An intermediate shaft passes a robot's tool rotation from one toothed belt to the next. Datum: underside of the lower bearing, z upward; mm.

- Bearings 10 × 26 × 8, from z 0 to 8 and 32 to 40. They must set the shaft's height.
- Steel pinion, bore 8 H7 with a 2 mm keyway, from z −21.3 to −3.7. Its belt pulls sideways with 311 N at z −12.5.
- Aluminium pulley, hub from z 44 to 66, with the same bore and keyway.
- Torque 4.5 N m peak, reversing; up to 670 rpm.
- Both hubs must sit without play and still grip at 70 °C.
- A cover lies below z −22.6.
- 1,200 a year.

Reversing torque would soon wear a loose hub, so both hubs are pressed on and keyed as well. The ends are ground to 8.03 mm h6, which is 0.006 to 0.03 mm tight. Between 20 and 70 °C the aluminium bore grows over the steel by 8 × 50 × 11.5 × 10⁻⁶ = 0.005 mm, so it still grips.

The shaft is C45, turned from 13 mm bright bar. That full size remains between the bearings as a collar 24 mm long, and both inner rings are pushed against it. The bearing seats are 10 mm and end in shoulders that set each hub's height. Seats and ends are ground in one holding, so the pulleys run true.

The weakest places are the 8 mm end at the pinion's shoulder and the keyway beside it. 311 N × 8.8 mm gives 54 MPa in bending at the shoulder, and 4.5 N m gives 48 MPa in torsion at the keyway, both modest for C45. Each keyway is milled closed at both ends, 14 mm long, and holds its key. The lower end stops at z −21.

The part in build123d (millimetres):

```python
"""Idler shaft. Heights count from the floor under the robot: the lower bearing's underside, z 0 in the brief, is at 240 here."""

from build123d import *

AFT = (-1, 0, 0)
LEAD_IN = 0.5
BEARING_GRIP = 0.01
HUB_GRIP = 0.03
KEY_STANDS = {2: 0.8, 3: 1.2, 5: 2}
WIDE_BELT = 15
ROLL_BELT_2_Z = 227.5
ROLL_BELT_1_Z = 276
PULLEY_FLANGE_T = 0.8
IDLER_BEARING, IDLER_BEARINGS_Z = (10, 26, 8), (240, ROLL_BELT_1_Z - 4)  # bearing 6000: k5 on the shaft, H7 in the housing; the upper lies in the first belt's plane
IDLER_ENDS = (238.5, 283)
WHEEL_WEB_Z = IDLER_ENDS[1] + 1
WHEEL_HUB_H = 22
SHAFT_END_D, SHAFT_COLLAR_D, SHAFT_ENDS = 8, 13, (219, WHEEL_WEB_Z + WHEEL_HUB_H)
KEY_W, KEY_L, KEYS_Z = 2, 14, (ROLL_BELT_2_Z + 0.5, WHEEL_WEB_Z + WHEEL_HUB_H / 2)


def section(*points, x=0, y=0):
    """Half a section through an upright axis, from (radius, height) points."""
    return Face(Wire.make_polygon([(x + r, y, z) for r, z in points]))


def idler_shaft_profile():
    """Pinion and pulley are pressed on its ends, up to their shoulders."""
    end, seat, collar, c = (SHAFT_END_D + HUB_GRIP) / 2, (IDLER_BEARING[0] + BEARING_GRIP / 2) / 2, SHAFT_COLLAR_D / 2, LEAD_IN
    (z0, z1), low, high = SHAFT_ENDS, ROLL_BELT_2_Z + (WIDE_BELT + 1) / 2 + PULLEY_FLANGE_T, WHEEL_WEB_Z
    b0, b1 = IDLER_BEARINGS_Z[0] + IDLER_BEARING[2], IDLER_BEARINGS_Z[1]
    return [(0, z0), (end - c, z0), (end, z0 + c), (end, low), (seat - 0.3, low), (seat, low + 0.3), (seat, b0), (collar, b0), (collar, b1), (seat, b1),
            (seat, high - 0.3), (seat - 0.3, high), (end, high), (end, z1 - c), (end - c, z1), (0, z1)]


KEY_FLOOR = KEY_W - KEY_STANDS[KEY_W] - SHAFT_END_D / 2


def key_outline(z, short=0):
    """A parallel key on the floor of its seat, tight (P9) in shaft and hub."""
    with BuildSketch(Plane.YZ.offset(KEY_FLOOR)) as outline:
        with Locations((0, z)):
            SlotOverall(KEY_L - short, KEY_W, rotation=90)
    return outline.sketch.face()


with BuildPart() as shaft:
    revolve(section(*idler_shaft_profile()), Axis.Z)
    for z in KEYS_Z:
        extrude(key_outline(z), KEY_W, dir=AFT, mode=Mode.SUBTRACT)

result = shaft.part
```
